Three of these conductors join a throttle's plug to its circuit board, inside a moulded plastic cover; that makes 600,000 a year. Take heights from the connector's floor. The plug needs a 0.63 mm square pin that stands 8 mm above this floor. The board lies 14.5 mm to the side, between heights 0.5 and 1.5, with a 1.1 mm hole to solder into from below. Between the two, the conductor must stay buried in the cover's floor, which reaches from -0.5 down to -3, and other conductors cross underneath from -2.6 downward. One of the three feeds the motor, with up to 10 A for moments at stall. Temperatures run from -40 to 140 °C.

Since the plug fixes a 0.63 mm square section, I keep it from end to end: a U of brass C260 with a long leg for the plug and a short one for the board. It is cut and bent from strip on a carrier, then tinned for contact and solder.

The middle lies between heights -1.6 and -1.0. That leaves about 0.5 mm of plastic above it and 1 mm to the conductors below. Both bends have a 0.6 mm inside radius, about the metal's own thickness, which soft brass takes without cracking.

The short leg ends 1.4 mm above the board, enough for a solder fillet. Two edges of each tip are chamfered by 0.18 mm to find the plug's socket and the board's hole. The developed length is 27 mm, about 4 milliohms, so 10 A makes 0.4 W for the moment of a stall.

CAD program (CadQuery, mm):

```python
"""Terminal, drawn in its place in the cover. z = 0 is the cover's rim, 6.5 mm above the connector's floor."""

import cadquery as cq

SHROUD = cq.Location((52.7, -26.5, 0), (0, 0, 1), 14)
MQS_PIN, MQS_PITCH, TERMINAL_R, TERMINAL_POINT, TERMINAL_TOPS = 0.63, 4, 0.6, 0.18, (1.5, -3.6)
SHORT_ROW = (MQS_PITCH / 2, 14.5, -8.1)


def make_terminal(row):
    """The long leg is the connector's pin, the short one is soldered in the board."""
    _, span, z = row
    pin, tail = (top - z for top in TERMINAL_TOPS)
    outer = (span + MQS_PIN) / 2
    inner = outer - MQS_PIN
    return (
        cq.Workplane("YZ")
        .polyline([
            (-outer, 0), (outer, 0), (outer, tail), (inner, tail),
            (inner, MQS_PIN), (-inner, MQS_PIN), (-inner, pin), (-outer, pin),
        ])
        .close()
        .extrude(MQS_PIN / 2, both=True)
        .edges("|X").filter(lambda e: abs(e.Center().z - MQS_PIN) < 1e-3).fillet(TERMINAL_R)
        .edges("|X and <Z").fillet(TERMINAL_R + MQS_PIN)
        .edges("|Y").filter(lambda e: e.Center().z > 2 * MQS_PIN).chamfer(TERMINAL_POINT)
    )


y, span, z = SHORT_ROW
place = SHROUD * cq.Location((MQS_PITCH, y + span / 2, z))
result = cq.Workplane(obj=make_terminal(SHORT_ROW).val().moved(place))
```
